A piston is wanted for a 25 mm bore in a small air slide. It ends a stack on the rod and clamps that stack.

Take the rear face of the spacer ahead of it as zero. The rod's M8 × 1.25 stud reaches 8 mm behind that face. With the slide retracted, a fixed end cap stands 10 mm behind it. The spacer is 24 mm across.

The piston carries a nitrile seal, 25 × 19 mm and 2.2 mm wide, which alone separates the two chambers. The rod runs in its own bearing at the front, 18.5 mm long and 0.1 mm wider than the rod; with the slide retracted, that bearing ends 59.5 mm ahead of zero. Air at 0.7 MPa drives the piston with 344 N one way and 265 N the other; proof pressure is 1.05 MPa. It must be tightened from behind, since its rim has to stay smooth. Thread sealant is allowed. The bore is greased. Yearly need: 3,000.

The stud leaves 8 mm, so the piston is 8 mm thick and its own M8 thread does the clamping. Even a thin M8 nut, 4 mm high, would take half of that length.

It is turned from 6061 aluminium, with rim, seal groove and thread cut in one chucking so that they run true. The rim is 24.8 mm, 0.1 mm clear of the bore all round while the seal holds it central. The rod's bearing cannot do that: with the slide retracted, its play lets the middle of the piston stray by 0.05 + 63.5 × 0.1 / 18.5 = 0.39 mm. A side load can therefore lean the rim on the greased bore, and the bores of the first slides must be checked for scuffing. The groove is 19 mm across at its root and 2.8 mm wide, which gives the 2.2 mm seal room to move. A 2.6 mm flank stands on each side.

Two holes in the rear face, 2.5 mm wide and 14 mm apart, take a pin spanner. They are drilled 2.5 mm deep and stay blind, so they open no leak. Sealant shuts the through thread.

The part in build123d (millimetres):

```python
"""Piston."""

from collections import namedtuple
from build123d import *

UP = (0, 0, 1)
SIDES = (1, -1)
LOW = (Align.CENTER, Align.CENTER, Align.MIN)
Tap = namedtuple("Tap", "d pitch drill depth drilled")  # thread to the tap's tip, and tap drill, each with its depth
MOUTH = 0.3  # chamfer at the mouth of a hole
BORE = 25
END_BORE = 27  # outside diameter of the cut that makes the seal groove, wider than the rim
PISTON_D, PISTON_L, PISTON_GROOVE_D, PISTON_GROOVE_W = BORE - 0.2, 8, 19, 2.8  # for a 25 x 19 piston seal
PISTON_TAP = Tap(8, 1.25, 6.8, PISTON_L, PISTON_L)
SPANNER_D, SPANNER_DEPTH, SPANNER_PITCH = 2.5, 2.5, 14  # for the pin spanner that tightens the piston


def facing(way, points):
    """A place at each point, with its z along way."""
    return [Plane(point, z_dir=way).location for point in points]


def tapped_holes(tap, way, points, mouth=MOUTH):
    with Locations(*facing(way, points)):
        CounterSinkHole(tap.d / 2, tap.d / 2 + mouth, tap.depth, 90)
        Hole(tap.drill / 2, tap.drilled)


def half_section(points):
    """The half section of a round piece about z, from (diameter, z) corners."""
    with BuildSketch(Plane.XZ) as section:
        with BuildLine():
            Polyline([(d / 2, z) for d, z in points], close=True)
        make_face()
    return section.sketch


def seal_groove(d, at, width):
    revolve(half_section([(d, at), (END_BORE, at), (END_BORE, at + width), (d, at + width)]), mode=Mode.SUBTRACT)


with BuildPart() as piston:
    Cylinder(PISTON_D / 2, PISTON_L, align=LOW)
    chamfer(piston.edges().filter_by(GeomType.CIRCLE), MOUTH)
    seal_groove(PISTON_GROOVE_D, (PISTON_L - PISTON_GROOVE_W) / 2, PISTON_GROOVE_W)
    tapped_holes(PISTON_TAP, UP, [(0, 0, PISTON_L)])
    with Locations([(s * SPANNER_PITCH / 2, 0, PISTON_L) for s in SIDES]):
        Hole(SPANNER_D / 2, SPANNER_DEPTH)

result = piston.part
```
